Design the cover over a small drone's flight controller. It also carries the GPS puck and safety button. 120 a year.

Datum: centre of the frame's top plate, y forward. The flight controller is 45 x 70 mm and 17 high, with plugs to 20 mm and loops of leads above to about 40. Two flat aerials stand at its sides, out to x = ±24 at y = -4, up to 41 mm. Leads must leave all round at plate level.

The plate offers M2.5 threads at (±37, -5) and (5, 49), and a 2.5 mm pin at (0, -59). The puck, 54 mm across and 25 g, is taped on at (0, -38), as high as practical; its cable's plug needs a 12 mm hole. A hard landing makes it press with 15 N. The button has an M8 thread and sits at (6, 0).

Propellers of 65.3 mm radius turn at (±88.4, ±88.4), about 22 mm up.

A rounded shell with feet, a post and thin walls would need a complicated mould, and 120 a year won't pay for one. I print it in PA12 powder, and loose powder falls out of its open side.

The shell is 62 x 100 mm with 1.5 mm walls, centred at y = -5. Its rear corners, of 14 mm radius, pass the propellers with 6 mm to spare. Inside it clears the aerials, and the ceiling is 48 mm above the plate, which leaves the leads room to loop.

Four feet, 5 mm thick, hold the rim off the plate so that leads pass under it. A 1.5 mm vent lies over each foot. Three feet are screwed through 2.9 mm holes. The rear one is under the puck, where no driver reaches, so it just drops over the pin. The front screw is off centre, so the cover fits one way only.

The puck sits on a 30 mm seat on a post 5 mm above the roof, bored 12 mm for its cable. The button's hole is 8.3 mm.

CAD program (CadQuery, mm):

```python
"""Canopy. Origin in the middle of the rim, 5 mm behind the brief's datum and 5 mm above the plate; only CANOPY_Y, PUCK_Y and BUTTON_Y count from the datum."""

import cadquery as cq

SIDES = (-1, 1)
CLEAR_M25 = 2.9
LEAD_IN = 0.4
CANOPY_W, CANOPY_L, CANOPY_Y, CANOPY_WALL, FOOT_T = 62, 100, -5, 1.5, 5
CANOPY_ROWS = [(0, 0, 0, 14), (9, 0, 0, 14), (18, 0, 0, 14), (26, 0.2, 0.1, 14), (32, 1.4, 0.6, 13.5), (37, 3.8, 2, 12.5), (41, 7.2, 4.2, 11), (44.5, 12, 8, 9)]
CANOPY_H, CANOPY_SHOULDER = CANOPY_ROWS[-1][:2]
SIDE_FOOT, END_FOOT, FOOT_UNDER, FOOT_R = (14, 31), (22, 10), 2, 1
FOOT_SCREWS = [(-37, 0), (37, 0), (5, 54)]  # the front one stands aside, so that the canopy fits one way only
FOOT_PIN = (0, -54)  # the rear foot lies under the puck, and drops over a pin
VENT_L, VENT_H, VENT_Z = 18, 1.5, 3
PUCK_Y = -38
PUCK_POST_D, PUCK_POST_H, PUCK_SEAT_D, PUCK_SEAT_T, PUCK_CABLE_D = 18, 5, 30, 1.5, 12  # the hole passes the plug
BUTTON_HOLE = 8.3
BUTTON_X = 6
BUTTON_Y = 0


def turned(*profile):
    """A solid of revolution about z through (radius, height) points."""
    return cq.Workplane("XZ").polyline(profile).close().revolve(360, (0, 0, 0), (0, 1, 0))


def led_in(d, deep):
    """The room of a hole that runs up from z = 0, with a chamfer at that mouth."""
    return turned((0, 0), (d / 2 + LEAD_IN, 0), (d / 2, LEAD_IN), (d / 2, deep), (0, deep))


def canopy_body(wall):
    """The canopy's outside, or with a wall the room in it, which runs past the rim."""
    wires = []
    for z, side, end, radius in CANOPY_ROWS:
        over = side / CANOPY_SHOULDER / 2  # the wall turns from upright to level over the shoulder
        inset = wall * (1 - over)
        section = (
            cq.Sketch()
            .rect(CANOPY_W - 2 * (side + inset), CANOPY_L - 2 * (end + inset))
            .vertices()
            .fillet(radius - inset)
            .moved(cq.Location(cq.Vector(0, 0, z - wall * (0.5 + over))))
        )
        wires.extend(face.outerWire() for face in section)
    return cq.Workplane(obj=cq.Solid.makeLoft(wires))


outside, room, post_y = canopy_body(0), canopy_body(CANOPY_WALL), PUCK_Y - CANOPY_Y

puck_top = cq.Workplane("XY", origin=(0, post_y, CANOPY_H + PUCK_POST_H))
post = puck_top.circle(PUCK_POST_D / 2).extrude(-2 * PUCK_POST_H)
seat = puck_top.circle(PUCK_SEAT_D / 2).extrude(-PUCK_SEAT_T)

# four feet, which reach under the wall and hold the rim clear for the leads
side_feet = (
    cq.Workplane("XY")
    .pushPoints([(s * (CANOPY_W + SIDE_FOOT[0] - FOOT_UNDER) / 2, 0) for s in SIDES])
    .rect(SIDE_FOOT[0] + FOOT_UNDER, SIDE_FOOT[1])
    .extrude(-FOOT_T)
    .edges("|Z")
    .fillet(FOOT_R)
)
end_feet = (
    cq.Workplane("XY")
    .pushPoints([(0, s * (CANOPY_L + END_FOOT[1] - FOOT_UNDER) / 2) for s in SIDES])
    .rect(END_FOOT[0], END_FOOT[1] + FOOT_UNDER)
    .extrude(-FOOT_T)
    .edges("|Z")
    .fillet(FOOT_R)
)

canopy = outside.union(post).union(seat).cut(room).union(side_feet).union(end_feet)

foot_hole = led_in(CLEAR_M25, FOOT_T)
for x, y in FOOT_SCREWS:
    canopy = canopy.cut(foot_hole.rotate((0, 0, 0), (1, 0, 0), 180).translate((x, y, 0)))
canopy = canopy.cut(foot_hole.translate((*FOOT_PIN, -FOOT_T)))

# a vent over each foot
vents = cq.Workplane("XY", origin=(0, 0, VENT_Z))
canopy = canopy.cut(vents.box(2 * CANOPY_W, VENT_L, VENT_H)).cut(vents.box(VENT_L, 2 * CANOPY_L, VENT_H))

cable_hole = (
    cq.Workplane("XY", origin=(0, post_y, CANOPY_H))
    .circle(PUCK_CABLE_D / 2)
    .extrude(2 * PUCK_POST_H, both=True)
)
button_hole = (
    cq.Workplane("XY", origin=(BUTTON_X, BUTTON_Y - CANOPY_Y, CANOPY_H))
    .circle(BUTTON_HOLE / 2)
    .extrude(2 * CANOPY_WALL, both=True)
)

result = canopy.cut(cable_hole).cut(button_hole)
```
